The bike's right chain cover is open toward the fan wheel. Close that side, so that no 12 mm finger reaches the chain.

Datum: crank axis; x toward the fan axle at 408 mm, y up, z outward from the frame plate.

- Frame plate, z = 0: M4 threads at (−51.4, 26.1), (36.1, 51.2), (−24.8, −37.5).
- Cover's inner wall: radius 140.5 about the crank, 52.5 about (404, 0), joined by tangents, leaning in 2° from z = 0. From x = 170 on the wall begins only at z = 12, and from x = 436 on it is notched up to z = 38.5 for the axle plate. The cover's screw boss ends at (−103, −72), z = 11.5.
- Axle plate: inner face z = 27, 5 mm hole at (454, −6).
- Chain: z 14 to 24.
- The fan's grille shields the area within 150 mm of its axle. It turns with the fan and comes up to z = 6. The wheel is fitted later, from below.
- A 20 mm wide frame bar leaves the crank at 3.5° upward and crosses your part from x = 110 on.
- A 55 mm bearing passes at the crank, an 8 mm sensor at (1.8, 80).

30,000 a year.

The shape is a shallow tray with many features and almost no load, so it is one PP moulding.

Its 2 mm floor lies at z = 9.5 to 11.5, which leaves 2.4 mm to the chain. Three cups reach down to the frame plate and take the M4 screws. The rim follows the cover's wall with about 0.5 mm of gap. A lip, 3 mm thick at its root, rises to z = 24.5, past the chain's outer side, so a finger at the seam meets a wall.

Within 150 mm of the fan axle the floor is cut away, since the grille shields that area. Only a rail about 12 mm wide goes on, along the top and round the small sprocket. It stops below the nose, so the wheel can come in from underneath. A boss on the rail meets the axle plate at z = 27 and takes a tapping screw; a second one ties the floor to the cover.

A 24 mm slot, open at the front, lets the guard swing in over the frame bar. The 58 mm crank hole passes the bearing, and an 11 mm hole clears the sensor.

CAD program (FreeCAD, mm):

```python
"""Chain guard. Closes the right cover's inner side as far as the grille does not. Its lip stands inside the cover's wall,
and runs on as a rail round the sprocket, where it shuts the cover's notch behind the axle plate"""

from math import asin, atan2, cos, degrees, dist, radians, sin, tan

import FreeCAD as App
import Part
from FreeCAD import Vector


def step(point, heading, length):
    return point[0] + length * cos(radians(heading)), point[1] + length * sin(radians(heading))


def bearing_to(a, b):
    return degrees(atan2(b[1] - a[1], b[0] - a[0]))


PLATE = 4
CRANK = (476, 285)
AXLE = (884, 294)
PILOT = 3.4
SHELL_TUBE = (60, 5)
HANGER_Y = 22
SENSOR, SENSOR_D = (0, 80), 8  # from the crank's axis
CRANK_BEARING = (35, 41, 55, 10)
AXLE_PLATE_Y = 53
COVER_Y = HANGER_Y + PLATE
COVER_WALL = 2.5
COVER_R = 143
NOSE_X = 404
NOSE_R = 55
GUARD_Z, GUARD_T, GUARD_LIP, GUARD_SCREWS, GUARD_TIE = 9.5, 2, 15, [(-52, 25), (35, 52), (-24, -38)], (-103, -72)
GUARD_LIP_T, GUARD_RAIL, GUARD_HOOK, GUARD_NOSE = 3, 15, 420, (454, -6)  # the lip's root; the rail's inner edge, measured in from the cover's outside; the rail's end and its screw
STAY_RISE = 3.5
STAY_SPLAY = 5.5
STAY_BEND = 10
STAY_SLOT = (68, 24)
STAY_RAMP = (AXLE_PLATE_Y - HANGER_Y - 2 * STAY_BEND * (1 - cos(radians(STAY_SPLAY)))) / sin(radians(STAY_SPLAY))


def belt_wire(z, big, small, gap):
    lean = degrees(asin((big - small) / gap))
    a, b = step((0, 0), 90 - lean, big), step((gap, 0), 90 - lean, small)
    a, b, c, d = Vector(*a, z), Vector(*b, z), Vector(b[0], -b[1], z), Vector(a[0], -a[1], z)
    return Part.Wire(
        [
            Part.LineSegment(b, a).toShape(),
            Part.Arc(a, Vector(-big, 0, z), d).toShape(),
            Part.LineSegment(d, c).toShape(),
            Part.Arc(c, Vector(gap + small, 0, z), b).toShape(),
        ]
    )


def belt_shape(z, big, small, gap, height, taper):
    """A belt round two circles, narrowing upwards by the taper in degrees."""
    draft = height * tan(radians(taper))
    return Part.makeLoft(
        [belt_wire(z, big, small, gap), belt_wire(z + height, big - draft, small - draft, gap)], True, True
    )


def tapered_pin(point, z, radius, height, taper, direction=Vector(0, 0, 1)):
    return Part.makeCone(radius, radius - height * tan(radians(taper)), height, Vector(*point, z), direction)


def in_cover(point):
    """A point from the crank's axis, in the cover's own tilted frame."""
    tilt = bearing_to(CRANK, AXLE)
    return step(step((0, 0), -tilt, point[0]), 90 - tilt, point[1])


NOSE_BOSS = AXLE_PLATE_Y - COVER_Y - GUARD_Z
GUARD_EYE, *GUARD_CUPS = [in_cover(at) for at in (SENSOR, *GUARD_SCREWS)]


def guard_body(inset):
    gap = COVER_WALL + 0.8 + (GUARD_LIP_T if inset else 0)
    return belt_shape(
        GUARD_Z + inset, COVER_R - gap, NOSE_R - gap, NOSE_X, GUARD_LIP - inset, 2 if not inset else -1
    )


body = guard_body(0).cut(guard_body(GUARD_T))

# screw cups
for at in GUARD_CUPS:
    body = body.fuse(tapered_pin(at, 0, 13 / 2, GUARD_Z + 1, -2))
    body = body.cut(tapered_pin(at, COVER_WALL, 9 / 2, GUARD_Z, -2))

wheel = tapered_pin((dist(CRANK, AXLE), 0), 0, 300 / 2, GUARD_Z + GUARD_LIP + 1, -1)

# open slot for the chain stay
slot = Part.makeBox(
    STAY_RAMP,
    STAY_SLOT[1],
    GUARD_Z + GUARD_LIP,
    Vector(SHELL_TUBE[0] / 2 + STAY_SLOT[0], -STAY_SLOT[1] / 2, 0),
)
upright = [e for e in slot.Edges if abs(e.tangentAt(e.FirstParameter).z) > 0.99]
slot = slot.makeFillet(3, upright).rotated(Vector(0, 0, 0), Vector(0, 0, 1), STAY_RISE)

# the rail stays; the wheel goes in under it
draft = GUARD_LIP * tan(radians(1))
below = Part.Face(
    Part.makePolygon(
        [
            Vector(0, 0, GUARD_Z),
            Vector(GUARD_HOOK, 0, GUARD_Z),
            Vector(GUARD_HOOK + draft, 0, GUARD_Z + GUARD_LIP),
            Vector(-draft, 0, GUARD_Z + GUARD_LIP),
            Vector(0, 0, GUARD_Z),
        ]
    )
).extrude(Vector(0, -2 * COVER_R, 0))
rail = (
    belt_shape(GUARD_Z, COVER_R, NOSE_R, NOSE_X, GUARD_LIP, 1)
    .cut(belt_shape(GUARD_Z, COVER_R - GUARD_RAIL, NOSE_R - GUARD_RAIL, NOSE_X, GUARD_LIP, -1))
    .cut(below)
)
body = body.cut(wheel.fuse(slot).cut(rail))

# nose boss and its pilot hole
nose = tapered_pin(GUARD_NOSE, GUARD_Z, 8.8 / 2, NOSE_BOSS, 0.6)
pilot = tapered_pin(
    GUARD_NOSE, GUARD_Z + NOSE_BOSS, (PILOT + 0.15) / 2, NOSE_BOSS - GUARD_T, 0.5, Vector(0, 0, -1)
)
body = body.fuse(nose).cut(pilot)

for points, d in (
    ([(0, 0)], CRANK_BEARING[2] + 3),
    ([GUARD_EYE], SENSOR_D + 3),
    ([GUARD_TIE, *GUARD_CUPS], 4.5),
):
    for at in points:
        body = body.cut(Part.makeCylinder(d / 2, 12, Vector(*at, 0)))

result = body.removeSplitter()
Part.show(result)
```
